This is the body of a 1U rack power strip. It carries a row of front modules and passes their loads to a bracket at each end. Depths are from the front face, the rest from the body's centre.

- Modules: row 433.3 mm long, 40.7 high, slid in from the ends. Each has grooves 19.5 to 25.5 deep, with bottoms 14.8 above and below centre. Moulding vestiges up to 0.4 high stand on their edges, 1 to 2 deep.
- Load: 75 N rearward on one module, bearing over 25 mm.
- Brackets: two 3.5 mm thread-forming screws per end, 22.5 deep, 17.8 above and below centre.
- Live tails end 41.6 deep and need 3 mm to metal. A polycarbonate liner 0.4 thick, 372 long and 40 high is glued to the inside of the back behind them; its edges lie at least 5 mm beyond them.
- Back wall: snap-in inlet for a 1.5 panel, opening 20 wide × 27.5 high, 197 right. At 208 left, a 4.0 hole 7 up and a 5.4 hole 8 down.
- Room: 43.65 high with coat, 441 long.
- 30,000 a year.

The section is constant apart from three openings in the back, so I extrude it in aluminium 6063-T6, saw it to 434 mm, mill the openings and powder coat it. The two round holes are masked, with a 10 mm circle round each inside, and round the 4.0 one outside too, where the stud's head is pressed in: they take the earth stud and the bonding nut, which a coat would keep from fitting and from touching bare metal. That length leaves the row 0.7 mm of play.

Live tails at 41.6 plus 3 mm put the inside of the back at 44.6. A module pushed back by its 0.2 of play leaves only 2.8 mm straight across, so the liner is needed: the way through air then runs round its edge, at least 5 mm. A 1.4 mm wall, about 1.5 with its coat, suits the inlet's snaps and makes the body 46 deep. Sides of 1.2 in a height of 43.5 leave the modules 0.4.

One 5.6 mm square rail on each side does two jobs: it fills the modules' grooves with 0.2 of play per face, and its 2.8 bore takes the end screws. The bore is open through a 1.4 slit, so the die needs no separate core. Half the push on one rail gives 37.5 × 2.8 / (25 × 1.4²/6) = 13 MPa beside the bore.

A 0.3 deep groove behind each front edge clears the vestiges and leaves 0.9 of wall. Five shallow flutes run along each side outside.

The part in CadQuery (millimetres):

```python
"""Housing."""

import cadquery as cq

LENGTH, DEPTH, HEIGHT, SIDE_WALL, BACK_R = 434, 46, 43.5, 1.2, 1.2
FLUTES, FLUTE_Y, FLUTE_PITCH, FLUTE_R, FLUTE_DEEP = 5, 25.5, 4, 3, 0.25
PORT_Y, PORT_Z, INLET_X, EARTH_X, BOND_Z = 22.5, 17.8, 197, -208, -8
PORT_D, PORT_SLIT, RAIL = 2.8, 1.4, 5.6  # each screw port is also the modules' rail
BACK_WALL, INLET_CUT = 1.4, (20, 27.5, 2)  # with its coat, the 1.5 panel of the inlet's snaps
STUD_Z, STUD_HOLE, CLINCH_HOLE = 7, 4, 5.4  # M4 clinch stud for the earth lead, M4 clinch nut for the bonding screw
FACE = 2
GATE_DEEP, GATE_GROOVE = 1, (1.8, 0.4, 0.3)  # groove's width, radius and depth
MID = HEIGHT / 2


def section(y):
    return cq.Workplane("YZ", origin=(-LENGTH / 2, y, 0))


def housing_profile():
    body = section(DEPTH / 2).rect(DEPTH, HEIGHT).extrude(LENGTH).edges("|X and >Y").fillet(BACK_R)
    body = body.cut(section(DEPTH / 2 - BACK_WALL).rect(DEPTH, HEIGHT - 2 * SIDE_WALL).extrude(LENGTH))
    rails = section(PORT_Y).pushPoints([(0, -PORT_Z), (0, PORT_Z)]).rect(RAIL, RAIL).extrude(LENGTH)
    body = body.union(rails)
    body = (
        body.edges("|X")
        .filter(lambda e: e.Center().y < 1 or abs(e.Center().z) < MID - 1 and e.Center().y < DEPTH - 1)
        .fillet(0.5)
    )
    slit = section(PORT_Y).rect(PORT_SLIT, 2 * PORT_Z).extrude(LENGTH)
    ports = section(PORT_Y).pushPoints([(0, -PORT_Z), (0, PORT_Z)]).circle(PORT_D / 2).extrude(LENGTH)
    body = body.cut(slit).cut(ports)
    flute_z = MID + FLUTE_R - FLUTE_DEEP
    for i in range(FLUTES):  # one pair at a time, as neighbouring circles overlap outside the wall
        flutes = (
            section(FLUTE_Y + i * FLUTE_PITCH)
            .pushPoints([(0, -flute_z), (0, flute_z)])
            .circle(FLUTE_R)
            .extrude(LENGTH)
        )
        body = body.cut(flutes)
    width, radius, deep = GATE_GROOVE
    # a groove in each wall clears the vestiges of the modules' gates
    groove = (
        section(FACE - GATE_DEEP / 2)
        .rect(width, HEIGHT - 2 * (SIDE_WALL - deep))
        .extrude(LENGTH)
        .edges("|X")
        .fillet(radius)
    )
    return body.cut(groove)


back = cq.Workplane("XZ", origin=(0, DEPTH, 0))
inlet_width, inlet_height, inlet_r = INLET_CUT
inlet = (
    back.center(INLET_X, 0)
    .rect(inlet_width, inlet_height)
    .extrude(BACK_WALL)
    .edges("|Y")
    .fillet(inlet_r)
)
stud = back.center(EARTH_X, STUD_Z).circle(STUD_HOLE / 2).extrude(BACK_WALL)
bond = back.center(EARTH_X, BOND_Z).circle(CLINCH_HOLE / 2).extrude(BACK_WALL)

result = housing_profile().cut(inlet).cut(stud).cut(bond)
```
